A robot's wrist hangs on a shaft that sticks out of both sides of the aluminium forearm. Between forearm and bearing, on each side, we need a distance piece that a seal can run on. Two per robot, 1,200 a year.

Datum is the forearm's end face, z outward. The shaft is Ø50. Around it the end face can have a recess up to Ø61, so aluminium is only certain outside that. The inner ring of the bearing must stand at z 18.75. A rotary seal for Ø60 lies at z 8 to 16. The wrist's ear begins at z 4, and the piece has to be slid in from outside through its narrowest opening, Ø74. The seal follows afterwards, over the piece.

Axial load is about 5 kN. The wrist swings to and fro in every cycle, in grease, with dust outside.

A plain Ø60 sleeve would suit the seal but would drop into the Ø61 recess. So the inner end has a collar, Ø72 and 3 mm thick. Inside its chamfer it bears on the aluminium with about 1,040 mm², which makes 5 kN only 4.8 MPa. It also passes the Ø74 opening with 1 mm all round and ends 1 mm short of the ear.

From there the sleeve is Ø60 up to its full length of 18.75 mm, so the whole width of the seal has a surface to run on. The 1 mm chamfer at the outer end only breaks the edge: it begins at Ø58 and rises at 45°, where a lip for Ø60 needs about Ø56 and 30° at most, or it can be cut. So the seal must be fitted over a thin tapered mounting sleeve that covers this end and is then drawn out. The bore is Ø50.1, free on the shaft.

The seal rubs on one narrow track for years, with dust outside, so the sleeve is C45, hardened to at least 55 HRC after turning from tube and ground outside. The ends must be parallel, because they set the bearing square.

The part in CadQuery (millimetres):

```python
"""Wrist spacer."""

import cadquery as cq

WRIST_BEARING_BORE, WRIST_BEARING_TOTAL = 50, 21.75  # 30210
SEAL_60_SHAFT = 60
SHIM = 0.5  # DIN 988 rings, picked from 0.1 to 1 at assembly to set each pair of taper rollers
WRIST_COVER_SPIGOT = 5

NOSE_FACE = 122
EAR_FACE = 168
WRIST_SUNK = WRIST_COVER_SPIGOT + SHIM
WRIST_INNER = EAR_FACE - WRIST_SUNK - WRIST_BEARING_TOTAL
SPACER_BORE, SPACER_COLLAR = WRIST_BEARING_BORE + 0.1, (72, 3)

length = WRIST_INNER - NOSE_FACE
collar, collar_length = SPACER_COLLAR

result = (
    cq.Workplane("XY")
    .circle(collar / 2)
    .extrude(collar_length)
    .edges()
    .chamfer(0.5)
    .union(
        cq.Workplane("XY")
        .circle(SEAL_60_SHAFT / 2)
        .extrude(length)
        .edges(">Z")
        .chamfer(1)
    )
    .cut(cq.Workplane("XY").circle(SPACER_BORE / 2).extrude(length))
)
```
